- Purpose: running surface for a guide roller at the top of a telescopic forklift mast. One lies each side of the roller, on the back of the moving inner channel.
- Inner channel: structural steel, 1,980 long, flat back. Heights count from its foot.
- Roller: 70 mm in diameter and 26 wide, standing 5 to 31 off the channel's back. It is fixed to the outer mast, and meets the channel from 1,915 (mast down) to 415 (mast up).
- The roller bears on one side at a time and must turn freely on the other.
- The outer channel surrounds it: 50 each side of the roller's axis, 37 deep from the inner channel's back.
- Load: 19.8 kN per roller with the mast fully up.
- Dust, light grease, no repainting of the running face.
- 1,200 a year.

A 70 mm roller with 19.8 kN on a 25 mm line presses on its track with about 900 MPa (0.418 x √(19,800 x 206,000 / (25 x 35))). That is two and a half times the yield of structural steel, so the track is a separate bar of 450 HB wear steel.

The bar is 30 wide, which covers 25 of the roller's 26 mm, and 12 thick. The two bars stand 70.4 apart, so the roller has 0.4 of play and touches only one. Their outer faces are then 47.2 from the roller's axis, 2.8 inside the outer channel.

It runs from 380 to the channel's top, 1,600 long. The roller thus keeps 35 mm of track beyond its lowest contact and 65 beyond its highest.

Sawing flat bar to length is all the shaping it needs. It is welded on warm, because steel this hard can crack beside a cold weld, and the running face is masked from paint.

CAD program (CadQuery, mm):

```python
"""Mast track. z counts from the ground; with the mast down, the inner channel's foot stands at z = 45."""

import cadquery as cq

INNER_Z = 45
INNER_L = 1980
TRACK_T = 12
TRACK_W = 30
TRACK_FROM = 425


result = (
    cq.Workplane("XY")
    .workplane(offset=TRACK_FROM)
    .rect(TRACK_T, TRACK_W)
    .extrude(INNER_Z + INNER_L - TRACK_FROM)
)
```
